The towing unit of a driverless vehicle is bolted to this cross wall, which needs to hold it against a 2 kN pull along the vehicle at z = 410; y runs from the centre line, z from the floor, and distances forward are from the face that carries the unit. Four M8 bolts enter the unit at y = -230 and -190, z = 200 and 310, its motor bracket takes two M6 screws at y = -88, z = 255 and 305, and on the other side a deck post 37 mm forward at y = 210, z = 322 presses with 1,130 N and is held by an M6 screw down its middle, with an M5 hood screw at y = 232. The wall stands on a base at z = 48 (40 mm slots at y = ±120) between side walls at y = ±251 (30 mm slots at z = 255), carries a converter on M4 screws at y = 35 and 173, z = 184, and passes cables in 40 mm grommets at (215, 270), (215, 222) and (0, 240); we make 120 a year.

The pull acts far above the bolts: 2,000 N × 210 mm / 110 mm puts 3,820 N on the upper two. They sit close to the side wall, the outer one 21 mm from it, so the force soon reaches a welded edge. The top edge rises from 300 to 320 mm there, which leaves metal above the holes at z = 310. How far the sheet bends under the jolt has to be tested.

The piece is 6 mm S355, laser-cut, with one ear bent forward for the deck post. On the other side the towing unit fills that place. The ear is 62 mm wide and sees 1,130 N × 40 mm = 45 N·m, or 122 MPa.

Tabs fit base and walls for welding, and the lower corners clear the wall's weld. Two large windows save weight. Bracket and converter screws have tapped holes, so nobody needs to hold nuts behind the sheet.

The model, in build123d:

```python
"""Outer bulkhead."""

from build123d import *

BASE_TOP = 48
WALL_T = 4
WALL_Y = 255
INSIDE_Y = WALL_Y - WALL_T
WALL_TOP = 312
TAB = (40, 10)
TAB_Y = 120
WALL_TAB = 30
WALL_TAB_Z = 255
BULKHEAD_T, BULKHEAD_TOP = 6, 300
INNER_X, OUTER_X = 160, 372
EAR_TOP, EAR_L, EAR_W, EAR_Y, EAR_R = 322, 64, 62, 213, 14
LANE_Y, SIGNAL_Z, POWER_Z, SERIES_Z, GROMMET_HOLE = 215, 270, 222, 240, 40
LANES = ((LANE_Y, SIGNAL_Z), (LANE_Y, POWER_Z), (0, SERIES_Z))
HOOD_SCREW_Y = 232
RAIL_Y = 210
RAIL_PITCH = 207.5
PIN_X = 2 * RAIL_PITCH
HOUSING_BOLTS = [(y, z) for z in (200, 310) for y in (-20, 20)]
MOUNT_Z = (240, 320)
MOUNT_BOLTS = ((122, 255), (122, 305))
CONVERTER_Y = 104
CONVERTER_Z = 184
CONVERTER_PITCH = 138
UP = (0, 0, 1)
CLEARANCE = {3: 3.4, 4: 4.5, 5: 5.5, 6: 6.6, 8: 9}
OUTER_TAPS = {6: [(y - RAIL_Y, z) for y, z in MOUNT_BOLTS], 4: [(CONVERTER_Y + s * CONVERTER_PITCH / 2, CONVERTER_Z) for s in (-1, 1)]}


def ear_taps(x, sides):
    """Tapped holes in the ears of the bulkhead at x: deck screws and hood screws."""
    at = x - (RAIL_PITCH if x == INNER_X else PIN_X)
    return {6: [(at, s * RAIL_Y) for s in sides], 5: [(at, s * HOOD_SCREW_Y) for s in sides]}


def offset_line(points, distance):
    """The polyline that runs at that distance to the left."""
    points = [Vector(p) for p in points]
    lefts = [Vector(UP).cross(b - a).normalized() for a, b in zip(points, points[1:])]
    return [p + (a + b) * distance / (1 + a.dot(b)) for p, a, b in zip(points, [lefts[0], *lefts], [*lefts, lefts[-1]])]


def bent(points, thickness, radius):
    """Section of a bent sheet: one face runs through the points, the metal lies to its left."""
    near, far = [Vector(p) for p in points], offset_line(points, thickness)
    with BuildSketch() as section:
        with BuildLine():
            Polyline(*near, *far[::-1], close=True)
        make_face()
        for k in range(1, len(near) - 1):
            turns_left = (near[k] - near[k - 1]).cross(near[k + 1] - near[k]).Z > 0
            for corner, r in ((near[k], radius + thickness * turns_left), (far[k], radius + thickness * (not turns_left))):
                fillet(section.vertices().sort_by_distance(corner)[0], r)
    return section.sketch


def outline(points, radius=0):
    """A closed polygon, its corners rounded."""
    with BuildSketch() as shape:
        with BuildLine():
            Polyline(*points, close=True)
        make_face()
        if radius:
            fillet(shape.vertices(), radius)
    return shape.sketch


def discs(table):
    """Circles, from a table of diameter: places."""
    with BuildSketch() as shape:
        for d, places in table.items():
            with Locations(*places):
                Circle(d / 2)
    return shape.sketch


def bulkhead(x, edge, windows, holes, sides, slot=None):
    """Stands on the base with its rear face at x = 0, so the face that carries the towing unit is at x = -6; its ears are bent forward, toward -x, and carry hood and deck."""
    with BuildPart() as piece:
        with BuildSketch(Plane.YZ):
            add(outline(edge))
            with Locations((TAB_Y, BASE_TOP), (-TAB_Y, BASE_TOP)):
                Rectangle(TAB[0], 2 * TAB[1])
            with Locations((0, WALL_TAB_Z)):
                Rectangle(2 * WALL_Y, WALL_TAB)
            if slot:
                with Locations(slot[0]):
                    Rectangle(*slot[1], mode=Mode.SUBTRACT)
            for at, size in windows:
                with Locations(at):
                    RectangleRounded(*size, 15, mode=Mode.SUBTRACT)
            add(discs(holes), mode=Mode.SUBTRACT)
        extrude(amount=-BULKHEAD_T)
        with BuildSketch(*[Plane.XZ.offset(-s * EAR_Y) for s in sides]):
            add(bent([(0, BULKHEAD_TOP), (0, EAR_TOP), (-EAR_L, EAR_TOP)], BULKHEAD_T, EAR_R))
        extrude(amount=EAR_W / 2, both=True)
        with BuildSketch(Plane.XY.offset(EAR_TOP)):
            add(discs(ear_taps(x, sides)))
        extrude(amount=-BULKHEAD_T, mode=Mode.SUBTRACT)
    return piece.part


BULKHEAD_FOOT = [(INSIDE_Y - 10, BASE_TOP), (INSIDE_Y, BASE_TOP + 10)]  # clears the wall's weld
BULKHEAD_CORNER = [(INSIDE_Y, BULKHEAD_TOP)]


def flipped(points):
    return [(-y, z) for y, z in points[::-1]]


hitch_pad = [(-50, BULKHEAD_TOP), (-70, MOUNT_Z[1]), (-INSIDE_Y + 6, MOUNT_Z[1]), (-INSIDE_Y, WALL_TOP)]
holes = {**OUTER_TAPS, GROMMET_HOLE: LANES, CLEARANCE[8]: [(y - RAIL_Y, z) for y, z in HOUSING_BOLTS]}

result = bulkhead(OUTER_X, BULKHEAD_FOOT + BULKHEAD_CORNER + hitch_pad + flipped(BULKHEAD_FOOT), [((-75, 140), (170, 130)), ((CONVERTER_Y, 170), (100, 180))], holes, (1,))
```
